The chain frame that moves empty pallets tips up and down by less than 1° about this shaft, up to two thousand times a week. Measured each way from mid-length:

- the frame's two side plates have their outer faces at 527 mm, and the shaft must turn with them;
- two fixed legs have their outer faces at 543 mm, and a flanged bearing unit, 38 mm long, is bolted on each.

With a full stack resting on the chains the shaft carries 4 kN in all, half at each end. The machine's other light shafts run in units for 25.4 mm bar; use the same ones unless the load forbids it. It drives nothing. Twelve a year.

First, whether the common bearing size will do. Each end carries 2 kN, and the bearing's middle is about 35 mm outside the frame's plate. The moment is 70 N m, and on 25.4 mm bar that is 44 MPa. It will.

One bar runs right through instead of two stubs. Both bearings then share one axis, even if the plates' holes are slightly out of line, and the bar stiffens the frame.

The shaft transmits no torque, so it has no keyseats. It is fixed to the plates by welding. That decides the material: S235 welds without preheating, while C45 could crack beside the seam, and its strength is not needed.

The length is 1,161 mm, which brings each end flush with the outside of its bearing. The bar is sawn and has no other features.

The model, in CadQuery:

```python
"""Pivot shaft."""

import cadquery as cq

T8 = 7.94
T13 = 12.7
SHAFT_D = 25.4
CHAIN_10B_STAND = 31
OVAL_UNIT_LONG = 38
STRAND_X = 488
STRAND_IN = STRAND_X + CHAIN_10B_STAND
PIVOT_X = STRAND_IN + T8 + 3

result = (
    cq.Workplane("XY")
    .circle(SHAFT_D / 2)
    .extrude(PIVOT_X + T13 + OVAL_UNIT_LONG, both=True)
)
```
